- Leads the pull of a lifting bail from a pivot lug into a post of a stainless cage, one on each side of an underwater robot.
- Datum: the corner where the post's outer face meets the underside of the cage's 3 mm top plate.
- The lug's inner face is vertical, 53 mm outboard of the post; the lug reaches 26 mm below the top plate.
- The bail pulls on a pivot pin, 69 mm outboard of the datum and 34 mm above it, with 1,900 N: half of a rope snatch of 3,800 N. With the bail upright the pull is straight up; with the bail folded forward it leans 40° toward the robot's nose, which makes 1,460 N up and 1,220 N forward, square to the bracket's plate.
- The pin sits 10 mm aft of the bracket's mid-plane.
- All neighbours are 316 and are welded to it.
- Salt water, weed and loose twine around it.
- 80 a year.

The pull acts 69 mm outside the post, so the top plate alone would have to take 131 N m in bending. A gusset below it turns that into a pair of forces along welds.

The shape follows the moment. At the lug the bracket can be only 26 mm deep, and its whole outer edge is welded there. The lever is still 16 mm: 30.4 N m on a section of 9.53 × 26 mm gives 28 MPa. At the post it is 80 mm deep, and the full 131 N m gives 13 MPa. A straight slope joins the two depths.

Those sums are for the upright bail. The folded bail sets the thickness: 1,220 N acts 34 mm above the top plate's underside and 1,460 N acts 10 mm beside the bracket's mid-plane, and together they twist it with 56 N m. On 6.35 × 26 mm that would be 189 MPa in shear, where 316 yields at about 120, and the 3 mm top plate, which takes the forward push in its own plane, is too thin to count on against the twist. On 9.53 × 26 mm it is 90 MPa. The plate is welded in with half its thickness to each side of the mid-plane, so that the pin stays 10 mm aft of it.

I drew it in 9.53 mm 316 plate, which matches the cage for welding and for sea water. At the foot the edge first runs out 5 mm before it slopes, so there is no feather edge to burn away in the weld.

CAD program (FreeCAD, mm):

```python
"""Lug bracket."""

import FreeCAD as App
import Part
from FreeCAD import Vector

T10 = 9.53
SEAT_Z = 550
POST_X = 252
BRACKET_H = 80
BRIM_X = 304
PIVOT_Z = 584
PIVOT_LUG = (44, 60)

SEAT_X = BRIM_X + 1


def bracket_sketch():
    """Leads the bail's pull from a pivot lug, to which its whole outer edge is welded, into the post."""
    reach, tip = SEAT_X - POST_X, PIVOT_Z - PIVOT_LUG[1] - SEAT_Z
    points = [(0, 0), (0, -BRACKET_H), (5, -BRACKET_H), (reach, tip), (reach, 0)]
    return Part.Face(Part.makePolygon([Vector(x, y, 0) for x, y in points + points[:1]]))


sketch = bracket_sketch()
t = T10  # against the twist of the folded bail

result = sketch.extrude(Vector(0, 0, t))
Part.show(result)
```
